The pump plunger of a hand jack forces oil out at up to 43.6 MPa. Heights count from the floor of the pump chamber, where the plunger stops at the end of each downstroke.

- Barrel: an 11 mm reamed bore from 12 to 46.8 mm, with a chamfered mouth above. Below 12 mm it is 11.5 mm wide, and no seal may work there.
- Seal: an O-ring, 7.8 x 1.9 mm, with a 1.25 mm back-up ring on the side away from the oil.
- Drive: a 7 mm cross pin, at 58 mm when the plunger is down. It pushes with 4.1 kN, and sideways with up to 0.5 kN at the top of the 19.8 mm stroke.
- The pin's cheeks stand 11.5 mm apart. The handle passes 12 mm above the pin's axis and tilts by up to 51° about it.
- Outdoor use; one per jack, 50,000 a year.

A sliding part under side load needs a hard, smooth skin. I use C45 bar, hardened to 48 HRC and ground to 10.94 mm, which leaves 0.06 mm of play in the barrel. The 7.2 mm pin hole is drilled before hardening.

The seal groove starts 14 mm from the lower end, so at the bottom of the stroke it is 2 mm above the wide part of the barrel. At the top its upper edge is at 37.7 mm, still 9 mm below the mouth's chamfer. It is 3.9 mm wide, for ring and back-up, with an 8 mm root. The cord is squeezed from 1.9 to 1.5 mm.

Even with the full 4.1 kN on the 8 mm core, the stress is only 82 MPa. At the top of the stroke the pin is 31 mm above the bore's mouth, and 0.5 kN sideways bends the plunger to about 120 MPa there and 200 MPa in the seal groove.

The plunger ends 7 mm above the pin's axis. Its top corners then lie within 9 mm of the axis and clear the tilting handle.

The part in OpenSCAD (millimetres):

```openscad
// Plunger.

$fn = 96;

PLAY = 0.06;  // of sliding fits, off the shaft
BREAK = 0.5;
PUMP_FLOOR = 20;
PUMP_Y = 8;
LUG_Y = 32;
LUG_Z = 13;
PLUNGER_D = 11;
PLUNGER_EYE = 7;
BARREL_RELIEF_L = 12;
PUMP_GROOVE_D = 8;
PUMP_GROOVE_AT = BARREL_RELIEF_L + 2;
PUMP_GROOVE_W = 3.9;
LINK_L = 65;
PIN_HOLE = 7.2;
PIN_PITCH = 26;
LINK_LEAN = asin((PUMP_Y + PIN_PITCH - LUG_Y) / LINK_L);
PIN_Z = LUG_Z + LINK_L * cos(LINK_LEAN);

// A solid of revolution about z from [diameter, z] corners.
module turned(outline) {
    rotate_extrude()
        polygon([for (p = outline) [p[0] / 2, p[1]]]);
}

d = PLUNGER_D - PLAY;
eye = PIN_Z - PUMP_FLOOR;
top = eye + PLUNGER_EYE;
groove_end = PUMP_GROOVE_AT + PUMP_GROOVE_W;

module plunger() {
    turned([
        [0, 0], [d - 2 * BREAK, 0], [d, BREAK], [d, PUMP_GROOVE_AT],
        [PUMP_GROOVE_D, PUMP_GROOVE_AT], [PUMP_GROOVE_D, groove_end],
        [d, groove_end], [d, top - BREAK], [d - 2 * BREAK, top], [0, top]
    ]);
}

module pin_hole() {
    translate([0, 0, eye])
        rotate([0, 90, 0])
            cylinder(d = PIN_HOLE, h = PLUNGER_D, center = true);
}

difference() {
    plunger();
    pin_hole();
}
```
